- Joins a horizontal 3-inch suction pipe to the threaded port of a sewage pump. Datum: the pipe flange's face.
- Pipe side: ASME B16.1 class 125 flange, 190.5 mm across, four 19 mm holes on 152.4 mm, straddling the centre lines; 76.2 mm bore.
- Pump side: a straight internal thread that takes 3-8 NPT pipe with sealant, 32 mm deep. Its face is 108.2 mm from the datum.
- After tightening, up to one more turn (3.2 mm) must be possible, to line up the bolt holes.
- An R 1 1/4 plug sits on top, clear of the flange bolts, and needs 16 mm of thread.
- Loads: 5 bar inside, 1 kN sideways at the flange face.
- Sewage and grit, to 60 °C.
- 1,000 a year.

The thin place is the nipple. At the port face the thread root is 83.8 mm across and the bore 76.2 mm, which leaves 3.8 mm of wall. The side load gives 1,000 × 0.1082 = 108 N m there, only 6 MPa. But the wall is notched by the thread and wrenched up tight, so I choose ductile iron over brittle grey iron.

It is sand cast upright, then turned, threaded and drilled. The plug's pad stands proud of the pipe and would lock the pattern in the sand, so the pad is a loose piece, drawn inward after the rest. The nipple enters the port by 27 mm and carries 32 mm of thread, tapered over the first 24 mm. The body stops 8 mm short of the port, so the taper wedges before anything touches and the extra turn stays free.

The body is 102 mm across at the nipple and widens by 1° of draft toward the 19 mm flange. A 57 mm round pad, 66 mm from the flange face, gives the plug about 17 mm of metal down to the bore.

CAD program (CadQuery, mm):

```python
"""Suction spool, stood on its nipple: the pipe flange's face is z = 0, and +Y is up in service."""

import cadquery as cq
from math import radians, tan

# 3-8 NPT to ASME B1.20.1
NPT_300_D, NPT_300_PITCH = 88.9, 3.175
NPT_300_DEPTH, NPT_300_TAPER = 0.8, 24  # depth in pitches; taper: from the tip to full size
PIPE_TAPER = 1 / 16
RP_125_D = 41.91
DRAFT = 1
CORNER = 6
BLEND = 3
SLOPE = tan(radians(DRAFT))
FOOT_HOLES = [(side * 393.7 / 2, y) for side in (1, -1) for y in (-76.2, 152.4)]
FLANGE_D, FLANGE_PCD, FLANGE_T, FLANGE_HOLE_D, BORE_D = 190.5, 152.4, 19, 19, 76.2
SUCTION_FACE_Y = -185.2
OVERALL_L = 731.5
SUCTION_PIPE_D = 102
TAPPING_AT, TAPPING_R, TAPPING_W = 66, 55, 57
NIPPLE_IN = 27
NIPPLE_OUT = 8  # the pipe ends clear of the port, so that the taper can wedge
SHIM_T, SHIMS = 0.5, 3
SHAFT_END_Y = FOOT_HOLES[1][1] + 284.2 + SHIMS * SHIM_T
SUCTION_SPOOL_L = OVERALL_L - SHAFT_END_Y + SUCTION_FACE_Y


def cone(bottom_r, top_r, length):
    """A cone that hangs down from z = 0."""
    return cq.Workplane(obj=cq.Solid.makeCone(bottom_r, top_r, length, cq.Vector(0, 0, -length)))


def boss(d, length):
    """A drafted boss whose top lies at z = 0."""
    return cone(d / 2 + length * SLOPE, d / 2, length)


def tapered(tip, shoulder):
    """Half section, from the tip up, of a male pipe thread with its chamfer."""
    r, lead = NPT_300_D / 2, NPT_300_DEPTH * NPT_300_PITCH
    small = r - (NPT_300_TAPER - lead) * PIPE_TAPER / 2
    return [(small - lead, tip), (small, tip + lead), (r, tip + NPT_300_TAPER), (r, shoulder)]


def spool_body(pipe_d, length, pads):
    """A flange whose face is z = 0, with a pipe that hangs down toward a port at that length."""
    pipe = cone(pipe_d / 2, pipe_d / 2 + length * SLOPE, length - NIPPLE_OUT)
    flange = cone(FLANGE_D / 2 - FLANGE_T * SLOPE, FLANGE_D / 2, FLANGE_T)
    reach = FLANGE_PCD / 2
    neck = cq.selectors.BoxSelector(
        (-reach, -reach, -FLANGE_T - 1), (reach, reach, -FLANGE_T + 1), boundingbox=True
    )
    return (
        pipe.rotate((0, 0, 0), (0, 0, 1), 225)  # keeps the seam away from the pad
        .union(pads)
        .edges("not (%CIRCLE or %LINE)")
        .fillet(BLEND)
        .union(flange)
        .edges(neck)
        .fillet(CORNER)
    )


def spool_ends(body, length):
    """The threaded nipple, the bore, the bolt holes and the large tapping."""
    tip, shoulder = -length - NIPPLE_IN, NIPPLE_OUT - length
    nipple = (
        cq.Workplane("XZ")
        .polyline([(0, tip), *tapered(tip, shoulder), (0, shoulder)])
        .close()
        .revolve(360, (0, 0, 0), (0, 1, 0))
    )
    tapping = (
        cq.Workplane("XZ", origin=(0, TAPPING_R, -TAPPING_AT))
        .circle(RP_125_D / 2)
        .extrude(TAPPING_R / 2)
    )
    return (
        body.union(nipple)
        .faces(">Z")
        .workplane(origin=(0, 0, 0))
        .hole(BORE_D)
        .polarArray(FLANGE_PCD / 2, 45, 360, 4)
        .hole(FLANGE_HOLE_D)
        .cut(tapping)
    )


def suction_spool_casting():
    pad = (
        boss(TAPPING_W, TAPPING_R / 2)
        .rotate((0, 0, 0), (1, 0, 0), -90)
        .translate((0, TAPPING_R, -TAPPING_AT))
    )
    return spool_body(SUCTION_PIPE_D, SUCTION_SPOOL_L, pad)


result = spool_ends(suction_spool_casting(), SUCTION_SPOOL_L)
```
